Your part turns a robot's kingpin under the pull of a spring, and stops its swing. Datum: kingpin axis, and the top of the spacer on which the lever lies.

- The kingpin is 30 mm round, with a square of 22 mm across flats milled on its end. It stands 11.5 mm above the spacer. A cap screwed into it must clamp the lever.
- A steel post with a 12 mm spigot goes in 85 mm out. The spring pulls it with up to 980 N, 55 mm above datum. A damper pushes it the other way with up to 800 N, 108 mm above datum.
- Two buffers, 56 mm across, stand 92 mm from the axis at 76.2° either side of the middle. They must stop the lever at 49° either side, and can meet 2.9 kN.

Indoor use, 300 a year.

The buffers set the width. At the stop their centres lie 92 x sin 27.2° = 42 mm from the lever's centreline; less 28 mm of buffer, that leaves 14 mm, so the lever is 28 mm wide.

It is laser-cut from 12 mm plate, 0.5 mm thicker than the kingpin's end is high, so the cap clamps the lever and not the pin. The square hole has rounded corners, as the pin does, and 0.2 mm of play. A 56 mm round hub surrounds it.

The neck beside the hub is the weak section. The buffer acts 82 mm out, 58 mm beyond it: 168 Nm on 1,568 mm³ is 107 MPa. The spring, 49 mm above the plate's middle and 61 mm beyond the neck, gives 71 MPa if it pulls along the lever and 38 MPa if it pulls across; at a slant it adds 81 MPa at most. The sum of 188 MPa is 53% of what S355 bears. The damper alone, reckoned likewise, bends the neck with 125 MPa at most. A force across the lever also twists the neck. That adds nothing at the section's corners, where the sum is reached, but in the middle of the broad faces the damper's 82 Nm makes 80 MPa of shear, which counts as 138 MPa. The spring's post is welded in its 12.2 mm hole, and both are zinc-plated together.

CAD program (FreeCAD, mm):

```python
"""Steering lever."""

import FreeCAD as App
import Part
from FreeCAD import Vector

KING_FLAT = 11
LEVER_T = 12
LEVER_R = 85
LEVER_W = 28

hub = Part.makeCylinder(28, LEVER_T)

r = LEVER_W / 2
p1 = Vector(0, -r, 0)
p2 = Vector(LEVER_R, -r, 0)
p3 = Vector(LEVER_R, r, 0)
p4 = Vector(0, r, 0)
outline = Part.Wire([
    Part.LineSegment(p1, p2).toShape(),
    Part.Arc(p2, Vector(LEVER_R + r, 0, 0), p3).toShape(),
    Part.LineSegment(p3, p4).toShape(),
    Part.LineSegment(p4, p1).toShape(),
])
arm = Part.Face(outline).extrude(Vector(0, 0, LEVER_T))

part = hub.fuse(arm).removeSplitter()

flats = 2 * KING_FLAT + 0.2
king = Part.makeCylinder(15.1, LEVER_T + 2, Vector(0, 0, -1)).common(
    Part.makeBox(flats, flats, LEVER_T + 2, Vector(-flats / 2, -flats / 2, -1))
)
part = part.cut(king)
part = part.cut(Part.makeCylinder(12.2 / 2, LEVER_T + 2, Vector(LEVER_R, 0, -1)))

result = part
Part.show(result)
```
